Background: the yoke of a glass lifter is a welded box that joins the hub's spindle to two side cheeks. One upright wall on the operator's side ties it together and carries the rotation lock. All sizes are from the spindle's axis.

- Side cheeks: inner faces 94 mm apart, centred, reaching at least 143 mm up.
- Floor: its top is 64 mm below the axis.
- Spindle boss: 60 mm outside diameter, passing through the wall and fixed to it.
- Lock guide: a 26 mm round body through the wall, 82 mm up. Its 50 mm flange lies on the operator's side, with two M5 × 14 screws 19 mm above and below its centre. The flange is 6 mm thick.
- Loads: 12 kN up or down from the boss, in the wall's plane, and 1.6 kN sideways from the lock guide.
- Needed: 200 a year. Used outdoors.

A flat plate that fits between the cheeks does the whole job. I cut it by laser from 8 mm S355, 94 mm wide and 204 mm tall, from the floor to 140 mm above the axis.

The 12 kN passes from the boss to the cheeks as shear along two upright lines: 12,000 / (2 × 204 × 8 mm²) is under 4 MPa. The thickness comes from the lock's screws instead. An M5 × 14 screw through the 6 mm flange leaves 8 mm of thread, and the plate gives exactly that, so no nuts are needed inside the yoke.

The holes for boss and guide are 60.3 and 26.3 mm, which lets both slide in for welding and assembly. The guide's sideways push goes into the edge of its hole and not into the screws. The M5 threads are tapped after welding, when heat can no longer distort them.

The part in CadQuery (millimetres):

```python
"""Front web."""

import cadquery as cq

INDEX_RADIUS = 82
BOSS_D = 60
WEB_T = 8
YOKE_INSIDE = 94
YOKE_BOTTOM = -68
YOKE_TOP = 140
YOKE_FLOOR_T = 4
GUIDE_D = 26
GUIDE_SCREW_Y = 19
SIDES = (1, -1)


def web_outline(top):
    height = top - YOKE_BOTTOM - YOKE_FLOOR_T
    return (
        cq.Sketch()
        .push([(0, YOKE_BOTTOM + YOKE_FLOOR_T + height / 2)])
        .rect(YOKE_INSIDE, height)
        .reset()
        .push([(0, 0)])
        .circle(BOSS_D / 2 + 0.15, mode="s")
        .reset()
        .push([(0, INDEX_RADIUS)])
        .circle(GUIDE_D / 2 + 0.15, mode="s")
        .reset()
    )


web = (
    cq.Workplane("XY")
    .placeSketch(web_outline(YOKE_TOP))
    .extrude(WEB_T)
    .cut(
        cq.Workplane("XY")
        .pushPoints([(0, INDEX_RADIUS + s * GUIDE_SCREW_Y) for s in SIDES])
        .circle(2.5)  # M5
        .extrude(WEB_T)
    )
)

result = web
```
